This is the outermost ring of a finger guard on a 60 mm fan. One per fan, 50,000 a year. Radii in mm from the fan's axis.
- It is welded to the undersides of four straight wire arms, 90° apart, 1.6 thick. The arms are straight and level only out to a radius of 26.7; beyond that they bend down to the fan.
- The next ring inward has a centre-line radius of 20.5 and is also of 1.6 wire.
- The fan's inlet opening has a radius of 31.5 toward the corners.
- The arms' undersides are 4 mm above the fan's face.
- A 12 mm test finger must find no way through, and the ring should take little from the air stream.
- Dry air at 35 °C.

The ring must cross the arms where they are still level, so its centre line can lie at 26.7 mm at most. I set it at 26.5. That leaves 26.5 - 20.5 - 1.6 = 4.4 mm to the next ring, and 31.5 - 27.3 = 4.2 mm to the widest part of the opening, seen along the axis. A finger can also come in at a slant: the ring's centre line lies 5 mm inside that rim and 4 - 0.8 = 3.2 mm above it, so the true gap is √(5² + 3.2²) - 0.8 = 5.1 mm. All are far below the 12 mm of the finger.

The wire is 1.6 mm, like the arms. Two equal round wires that cross touch at a point, which is what resistance welding needs, and they heat alike. Under the arms the ring still clears the fan's face by 2.4 mm.

Mild steel welds easily and is plated with the finished guard. About 167 mm of wire is rolled to a circle and its ends are butt-welded, so no loose end is left to catch a finger.

The model, in CadQuery:

```python
"""Guard ring A."""

import cadquery as cq

wire_d = 1.6
ring_radii = {"A": 26.5, "B": 20.5, "C": 14.5, "D": 8.5}
size = "A"

result = (
    cq.Workplane("XZ")
    .center(ring_radii[size], 0)
    .circle(wire_d / 2)
    .revolve(360, (-ring_radii[size], 0, 0), (-ring_radii[size], 1, 0))
)
```
